Two equal levers, 22 mm apart inside, carry the closing springs' energy to the contacts' toggle. Positions are from their 12 mm pivot shaft, springs discharged, y rearward, z up:

- cam roller's pin, 8 mm: y -35.2, z -43.5
- spring yoke, 14 mm: y -21.7, z 12.5
- indicator's pin, 4 mm, on one lever only: y -3.6, z 20.7
- polyurethane buffer, 40 mm across: y -64, z -40; it stops the lever.

Shafts and pins must sit tight: the pivot shaft's seats and the yoke are 0.04 mm over the sizes given, the roller's pin is ground to 8 mm. Charging turns the pair 36°, yoke downward. Meanwhile the toggle's 16 mm steel roller rests on the lever, its centre 60.5 mm from the pivot and 158° round from the rearward direction. It must stay there at first, then drop in front of the lever, which drives it up on closing.

Each lever takes 1,200 N at the yoke and about 600 N at the toggle's roller. The buffer absorbs about 4 J in 2.2 mm, so 3.6 kN at its peak. 5,000 operations; 2,400 levers a year.

The nose does the delicate work. Its rim is an arc of 52.5 mm about the pivot, so the toggle's roller rests on it unmoved for the first 17° of charging. Then the roller drops over a 3 mm rounding in front of the nose's face. That face lies along a radius and drives the roller up when the springs are let go.

The nose meets a steel roller under 600 N thousands of times, so the lever is case-hardened. It is a flat 5 mm plate, and 2,400 a year are laser-cut without a press tool. The bores are honed after hardening, as pivot shaft, yoke and roller pin all press in and join the two levers into a stiff frame.

A foot with a hollow of 20 mm radius fits the buffer along about 24 mm of its rim, so that the 3.6 kN doesn't fall on one edge.

Both levers have the indicator pin's hole, though only one uses it. So one part serves on either side.

The part in CadQuery (millimetres):

```python
"""Closing lever."""

from math import acos, atan2, cos, degrees, dist, radians, sin
import cadquery as cq


def polar(centre, radius, angle):
    return centre[0] + radius * cos(radians(angle)), centre[1] + radius * sin(radians(angle))


def heading(a, b):
    return degrees(atan2(b[1] - a[1], b[0] - a[0]))


def seen_from(origin, point):
    return point[0] - origin[0], point[1] - origin[1]


def meet(a, length_a, b, length_b, side):
    """The pin that joins two links which turn about a and b; side 1 is left of the line from a to b."""
    span = dist(a, b)
    return polar(a, length_a, heading(a, b) + side * degrees(acos((length_a**2 + span**2 - length_b**2) / (2 * length_a * span))))


ORIGIN = (0, 0)
PIN_SEAT_D = 7.97  # honed after hardening, for a ground pin of 8
LINK_T = 5
LEVER_SHAFT = (116, 160)
LEVER_NOSE = 52.5
LEVER_FACE = 137.3
NOSE_R = 3
CAM_SHAFT = (52, 120)
CAM_BASE = 12.5
CAM_CLEAR = 2.5
CLOSING_BUFFER_D = 40
CAM_ROLLER_D = 28
ROLLER_ARM = 56
CAM_ROLLER = meet(LEVER_SHAFT, ROLLER_ARM, CAM_SHAFT, CAM_BASE + CAM_CLEAR + CAM_ROLLER_D / 2, 1)
YOKE = polar(LEVER_SHAFT, 25, 150)
YOKE_D = 14
CHARGE_FLAG_PIN = polar(LEVER_SHAFT, 21, 100)
SIDE = cq.Plane.named("YZ", (LINK_T / 2, 0, 0))


def obround(width, a, b):
    """A link with round ends, given by its two centres."""
    return (
        cq.Workplane(SIDE)
        .pushPoints([polar(a, dist(a, b) / 2, heading(a, b))])
        .slot2D(dist(a, b) + width, width, heading(a, b))
        .extrude(-LINK_T)
    )


roller, yoke, flag_pin = (seen_from(LEVER_SHAFT, p) for p in (CAM_ROLLER, YOKE, CHARGE_FLAG_PIN))

arc = [polar(ORIGIN, LEVER_NOSE, LEVER_FACE + a) for a in (0, 14, 28)]
lever = (
    cq.Workplane(SIDE)
    .moveTo(*arc[0])
    .threePointArc(arc[1], arc[2])
    .lineTo(-22, -6)
    .lineTo(-8, -8)
    .lineTo(*ORIGIN)
    .close()
    .extrude(-LINK_T)
    .edges("|X")
    .edges(">Z")
    .fillet(NOSE_R)
)

foot = [polar(CAM_SHAFT, CLOSING_BUFFER_D / 2 + out, angle) for out, angle in ((-2, 18), (-2, -50), (5, -50), (16, -15), (24, 18))]
pad = cq.Workplane(SIDE).polyline([seen_from(LEVER_SHAFT, corner) for corner in foot]).close().extrude(-LINK_T)

lever = (
    lever.union(obround(19, ORIGIN, roller))
    .union(pad)  # lands on the buffer
    .pushPoints([seen_from(LEVER_SHAFT, CAM_SHAFT)])
    .hole(CLOSING_BUFFER_D)
    .union(obround(21, ORIGIN, yoke))
    .union(obround(10, ORIGIN, flag_pin))
    .union(cq.Workplane(SIDE).circle(22 / 2).extrude(-LINK_T))
    .pushPoints([ORIGIN])
    .hole(12)
    .pushPoints([yoke])
    .hole(YOKE_D)
    .pushPoints([roller])
    .hole(PIN_SEAT_D)
    .pushPoints([flag_pin])
    .hole(4)
)

result = lever
```
